In a substation's low-voltage cabinet, the copper earth bar must be joined for good to the welded steel base beneath the floor.

Heights are from the top of the base; depths are from the tips of the base rail's flanges, positive into the cabinet.

- Base rail: steel channel 80 mm high with 5 mm flanges, their tips at depth 0 and heights 0 to −5 and −75 to −80.
- Earth bar: an M10 bolt at height 45 joins it to this part. A 13.5 mm spacer fills the room between the bar and depth 0.
- Floor: a notch 41 mm wide, reaching to depth 5.5, lets the part through.
- Fault: 14.4 kA for 0.2 s.
- Damp air under the floor; the bolted contact must stay bare metal.
- 300 a year.

A straight piece of 40 × 5 mm flat bar does the whole job, because the flange tips and the spacer's end lie in one plane. It is mild steel, so it welds directly to the rail. Copper would carry more but would need a bolted joint down in the damp.

The bar is 145 mm long. It runs from the underside of the rail to 20 mm above the bolt, so it crosses both flanges and can be welded to each. Its section slips through the floor notch with 0.5 mm to spare at each side and in front.

The narrowest place is the 11 mm bolt hole, with (40 − 11) × 5 = 145 mm² left. At 14.4 kA that is 99 A/mm², which warms the steel by roughly 80 K in 0.2 s.

It is sawn, drilled, welded in and painted with the base, with the contact face masked. Masking keeps off the paint but not rust, so that face is brushed bright and coated with contact grease just before the spacer is bolted to it.

The model, in CadQuery:

```python
"""Earth riser. Welded across both flanges of the base rail; it joins the earth bar to the base.
The origin is on the bolt's axis, at height 45 and depth 0; y points up and z into the cabinet."""

import cadquery as cq

CLEAR = {4: 4.5, 5: 5.5, 6: 6.6, 8: 9, 10: 11, 12: 13.5, 16: 17.5}
BASE_H = 80
BAR_W = 40
BAR_END = 20
PE_Z = 45
EARTH_RISER_T = 5

result = (
    cq.Workplane("XY", origin=(0, -(PE_Z + BASE_H), 0))
    .box(BAR_W, BAR_END + PE_Z + BASE_H, EARTH_RISER_T, centered=(True, False, False))
    .faces(">Z")
    .workplane(origin=(0, 0, 0))
    .hole(CLEAR[10])
)
```
